An oven's side cover has two M4 screws along its top, in round 4.5 mm holes. Its lower edge is to be held without any, by two of these on the cover's inner face.
- The cover is a flat 1 mm steel sheet of 0.6 kg. It lies on the outside of the case and laps the opening by 16.
- The case's side is 1.2 mm sheet. The opening's lower edge is straight, and the hooks grip it 180 apart.
- The cover is put on by hand: in through the opening, then down. Lifting it must free it again.
- Once down, it must lie tight against the case, without rattling.
- Both sheets carry about 0.08 mm of paint, which varies.
- 4,000 a year, two per oven.

To pull the cover in as it drops, the hook needs a slope rather than a square step. A 12 mm tongue leans 30 degrees inward and slides down behind the case's sheet. Each millimetre of drop draws the cover in by tan 30° = 0.58 mm, which takes up the scatter in the paint.

The bend sits 2.6 above the opening's edge. There the tongue's outer face has moved in 2.6 x 0.58 = 1.5 mm. The case's bare sheet takes 1.2 of that. Two coats on the case, one on the cover and one on the tongue add 4 x 0.08 = 0.32 mm, which makes 1.52, so the cover comes to rest within 0.1 of its height. A lean of 25 degrees moves the face in by only 2.6 x 0.47 = 1.2, with no room for paint: the cover then stops 0.32 / 0.47 = 0.7 too high, and its round screw holes give only 0.25.

Thicker paint still lifts the cover: 0.03 more on each coat adds 0.12 / 0.58 = 0.2, and with the scatter of weld and bend that is more than the round holes give. The cover's designer is therefore asked to make them upright slots, 4.5 x 6, which give 1 mm up and down, so that the wedge can find its own height. The tip reaches 7.8 below the edge, and a lift of 9 frees it.

The pad above the bend is 24 wide and 16 high. It lies within the opening, clear of the case, and is spot-welded to the cover.

The hook is 1 mm DC01, like the cover it is welded to: laser cut, bent once, tumbled, and powder coated with the cover.

CAD program (CadQuery, mm):

```python
"""Cover hook. Spot-welded inside the side cover; it wedges over the opening's lower edge"""

import math

import cadquery as cq

COVER_T = 1
HOOK_ANGLE = 30  # leaves room for four coats of paint at the opening's edge
HOOK_W = 24
HOOK_PAD = 16
HOOK_TONGUE = 12

angle = math.radians(HOOK_ANGLE)
tip = (HOOK_TONGUE * math.sin(angle), -HOOK_TONGUE * math.cos(angle))
inner_corner = (COVER_T, COVER_T * math.tan(angle / 2))

# Section of folded sheet, inner radius COVER_T
hook = (
    cq.Workplane("ZY", origin=(HOOK_W / 2, 0, 0))
    .polyline(
        [
            (0, HOOK_PAD),
            (0, 0),
            tip,
            (tip[0] + COVER_T * math.cos(angle), tip[1] + COVER_T * math.sin(angle)),
            inner_corner,
            (COVER_T, HOOK_PAD),
        ]
    )
    .close()
    .extrude(HOOK_W)
)
hook = hook.edges(cq.selectors.NearestToPointSelector((0, 0, 0))).fillet(2 * COVER_T)
hook = hook.edges(
    cq.selectors.NearestToPointSelector((0, inner_corner[1], inner_corner[0]))
).fillet(COVER_T)

result = hook
```
